- One side of a drone's nose-wheel fork, joining the steering leg's crown to the axle; 12 a year, two per fork.
- Datum: the middle of the crown's side face, which is 70 mm long and 36 mm high.
- The crown has M8 threads 20 mm ahead of and behind the datum.
- The axle's centre is 218.6 mm below and 60 mm behind. Its end is flat, 32 mm across, with an M10 thread.
- The tyre is 360 mm across and 126 mm wide. It runs between two such parts, 150 mm apart.
- The wheel carries 150 kg at rest. Taking 2.25 times that for landing, each part sees 1.7 kN up, 1.3 kN aft and 1.2 kN sideways.
- Gravel, mud and stones.

The sideways load decides this part, because it bends the plate across its thin direction. If the plate acts as a plain cantilever, 1.2 kN × 219 mm gives 262 N m at the crown's screws when it bends outward. There the two holes leave 56 mm of width. At 9.53 mm thick it sees about 310 MPa, which suits 7075. A 6.35 mm plate would reach about 700 MPa, well past its yield strength.

The plate is flat, so I laser-cut it, tumble the edges and paint it against stones. It covers the crown's side and slopes back to the axle, where it ends in a 26 mm radius. Two 8.1 mm holes take the crown's screws and a 10.5 mm hole the axle's.

A hard landing makes the crown's two holes this close. The loads up and aft turn the plate on the crown with 1.3 kN × 219 mm + 1.7 kN × 60 mm = 387 N m, which is about 10 kN on each of two screws 40 mm apart. Friction holds about 6 kN per screw at best, so the plate slips until it bears on the screws. In the usual 9 mm holes, 0.5 mm of play round each screw would let the axle shift by nearly 6 mm; at 8.1 mm it shifts by about 0.6 mm. An M8 screw of class 8.8 shears only at about 17 kN. The laser leaves these two holes out. I drill them to match the crown's threads, chamfer them by 0.6 mm to clear the fillet under the screws' heads, and plug them while the plate is painted.

Each tyre wall has 12 mm of clearance. Both faces are alike, so the same part fits left and right until it is drilled to its crown.

CAD program (FreeCAD, mm):

```python
"""Fork plate. x runs forward and y up; the datum lies at x = 0, y = 348, on the face toward the crown, and z = 0 is the middle of the thickness."""

import math
import FreeCAD as App
import Part
from FreeCAD import Vector

ATTITUDE = 1.5  # nose-up
TYRE_D = 360
AXLE_Z = TYRE_D / 2
THICK_PLATE = 9.53
FITTED, FITTED_CHAMFER = 8.1, 0.6  # for the crown's M8 screws, drilled to match its threads; the chamfer clears the fillet under their heads
STEER_Y = 1990
TRAIL = 60
STEERED = -20
CROWN = (150, 70, 36)
CROWN_Z = 348


def sin(angle):
    return math.sin(math.radians(angle))


def cos(angle):
    return math.cos(math.radians(angle))


def tan(angle):
    return math.tan(math.radians(angle))


def outline(*runs):
    """A face from corners and curves (lists of three points, which make an arc), joined by lines."""
    runs = [[Vector(x, y, 0) for x, y in (run if isinstance(run, list) else [run])] for run in runs]
    edges = []
    for run, following in zip(runs, runs[1:] + runs[:1]):
        if len(run) == 3:
            edges.append(Part.Arc(*run).toShape())
        edges.append(Part.LineSegment(run[-1], following[0]).toShape())
    return Part.Face(Part.Wire(edges))


def make_plate(shape, thick, holes=()):
    """A flat piece about z = 0; a hole is (x, y, d)."""
    plate = shape.translated(Vector(0, 0, -thick / 2)).extrude(Vector(0, 0, thick))
    for x, y, d in holes:
        plate = plate.cut(Part.makeCylinder(d / 2, thick + 2, Vector(x, y, -thick / 2 - 1)))
    return plate


NOSE_AXLE_Z = AXLE_Z - (STEER_Y - TRAIL * cos(STEERED)) * tan(ATTITUDE)

top, low = CROWN_Z + CROWN[2] / 2, CROWN_Z - CROWN[2] / 2
shape = outline((CROWN[1] / 2, top), (-CROWN[1] / 2, top), (-CROWN[1] / 2 - 4, low), [(-TRAIL + 26 * cos(turn), NOSE_AXLE_Z + 26 * sin(turn)) for turn in (168, 255, 342)], (CROWN[1] / 2, low))

fork_plate = make_plate(shape, THICK_PLATE, [(20, CROWN_Z, FITTED), (-20, CROWN_Z, FITTED), (-TRAIL, NOSE_AXLE_Z, 10.5)])
rims = [e for e in fork_plate.Edges if isinstance(e.Curve, Part.Circle) and abs(e.Curve.Radius - FITTED / 2) < 0.01]  # on both faces

result = fork_plate.makeChamfer(FITTED_CHAMFER, rims)
Part.show(result)
```
